Design the driven half of a slip clutch for a walking toy. It takes torque from a spring-loaded gear, passes it to a shaft, and lets go at 0.1 N m.

- Datum: the toy's middle plane, left plus.
- Shaft: steel hexagon, 3 mm across flats, running right through.
- Left bearing: a plain bore of 9.16 mm in the case, from 10 mm outward. A crank's hub starts at 13.2 mm.
- Gear: its face is at 9.5 mm and it can slide 1.7 mm to the right. Its bore and face will be cut to suit this part.
- Spring: 6.4 mm inside. It presses the gear to the left with 12.6 N, plus 2.8 N for each millimetre of slide. Its far end rests on a collar that is pressed onto the shaft and must stop at −8.3 mm.
- 61 rpm, reversing loads from a child's hands.
- Yearly need: 100,000.

Slip torque is the size to hit. Four ridges, 0.9 mm high, have flanks that rise 0.9 mm over 0.75 mm, or 50° from the face (40° from the shaft). At full lift the spring gives 12.6 + 0.9 × 2.8 = 15 N. At a mean radius of 3.6 mm, with friction of 0.2, that makes 15 × 3.6 × tan 61° = about 100 N mm. The lift uses half of the gear's free travel.

The hub is moulded acetal, which runs in the case's bore and under the gear. Its flange, 9 mm across and 3 mm long, is the left journal, with 0.16 mm of play. It ends 0.7 mm short of the crank.

A sleeve, 6 mm across and slightly tapered, guides the gear and fits inside the spring. It runs on to −8.3 mm: the collar is pressed against its end, which sets the spring's length without a gauge.

The hexagon hole grips the shaft by 0.05 mm, but only over 6 mm. Beyond that the bore clears the shaft, so pressing stays easy.

The part in build123d (millimetres):

```python
"""Clutch hub. Its flange is the left journal; the output gear turns and slides on its sleeve, which ends on the spring's collar."""

from math import cos, pi, radians, sin, tan
from build123d import *

RIB_DRAFT, BORE_DRAFT = 0.55, 0.55
LEAD_IN = 0.4
SHAFT_FLATS = 3
SHAFT_GRIP = 0.05
SHAFT_SEAT = 6
JOURNAL_D = 9
JOURNAL_X = (9.5, 12.5)
CLUTCH_TOOTH, CLUTCH_TOOTH_R = (0.9, 1.05, 0.3), (2.9, 4.3)  # height, and half width at the root and at the tip
SLEEVE_D = 6
COLLAR_X = -8.3


class Side:
    """One side of a parting plane: u and v lie in the plane, w is the height along the mould's pull."""

    def __init__(self, u, v, w, origin=(0, 0, 0)):
        self.u, self.v, self.w, self.origin = (Vector(a) for a in (u, v, w, origin))

    def __call__(self, u, v, w=0.0):
        return self.origin + self.u * u + self.v * v + self.w * w

    def facing(self, u, v, w):
        """The place of a part that stands there with its z along w."""
        return Location(Plane(self(u, v, w), self.u, self.w))


LEFT, RIGHT = (Side((0, 1, 0), (0, 0, 1), (way, 0, 0)) for way in (1, -1))
UP = Side((1, 0, 0), (0, 1, 0), (0, 0, 1))


def ring_of(u, v, radius, count, start=0):
    return [(u + radius * cos(a), v + radius * sin(a)) for a in (radians(start + 360 * k / count) for k in range(count))]


def grown(outline, by):
    """The outline with every side moved outward."""
    points = [Vector(*p[:2]) for p in outline]
    turn = 1 if sum(a.cross(b).Z for a, b in zip(points, points[1:] + points[:1])) > 0 else -1
    normals = [(b - a).normalized().cross(Vector(0, 0, turn)) for a, b in zip(points, points[1:] + points[:1])]
    moved = [p + (m + n) * (by / (1 + m.dot(n))) for p, m, n in zip(points, normals[-1:] + normals, normals)]
    return [(p.X, p.Y) for p in moved]


def prism(side, outline, w0, w1, draft=RIB_DRAFT):
    """An outline at w0 drawn out to w1, growing by the draft on its way."""
    near = [side(*p[:2], w0) for p in outline]
    far = [side(*p, w1) for p in grown(outline, abs(w1 - w0) * tan(radians(draft)))]
    walls = [[near[k - 1], near[k], far[k], far[k - 1]] for k in range(len(near))]
    return Solid(Shell([Face(Wire.make_polygon(loop)) for loop in (near, far, *walls)])).fix()


def post(side, at, d, w0, w1, draft=RIB_DRAFT):
    """A round of diameter d at w0 drawn out to w1, growing by the draft on its way."""
    start = Plane(side(*at, w0), side.u, side.w * (1 if w1 > w0 else -1))
    if not draft:
        return Solid.make_cylinder(d / 2, abs(w1 - w0), start)
    return Solid.make_cone(d / 2, d / 2 + abs(w1 - w0) * tan(radians(draft)), abs(w1 - w0), start)


def hexagon(u, v, flats):
    return ring_of(u, v, flats / 2 / cos(pi / 6), 6)


def clutch_teeth(play=0.0):
    """Four ridges with flanks of 40 degrees on the clutch hub: they lift the output gear off when the legs are held."""
    (high, root, tip), (inner, outer), x = CLUTCH_TOOTH, CLUTCH_TOOTH_R, JOURNAL_X[0]
    ridge = prism(UP, [(x, -root), (x - high, -tip), (x - high, tip), (x, root)], inner - play, outer + play, 0)
    return [ridge.rotate(Axis.X, turn) for turn in range(0, 360, 90)]


def shaft_seat(x0, x1):
    """The hexagon hole that grips the crankshaft, with a lead-in at x0."""
    outline, way = hexagon(0, 0, SHAFT_FLATS - SHAFT_GRIP), 1 if x1 > x0 else -1
    return [prism(LEFT, outline, x0, x1, 0), prism(LEFT, outline, x0 + way * LEAD_IN, x0 - way * 0.01, 15)]


face, end = JOURNAL_X
with BuildPart() as piece:
    add([post(LEFT, (0, 0), JOURNAL_D, face, end, 0), post(LEFT, (0, 0), SLEEVE_D, face, COLLAR_X, -BORE_DRAFT), *clutch_teeth()])
    add([*shaft_seat(end, end - SHAFT_SEAT), post(LEFT, (0, 0), SHAFT_FLATS + 0.55, end - SHAFT_SEAT, COLLAR_X - 1)], mode=Mode.SUBTRACT)

result = piece.part
```
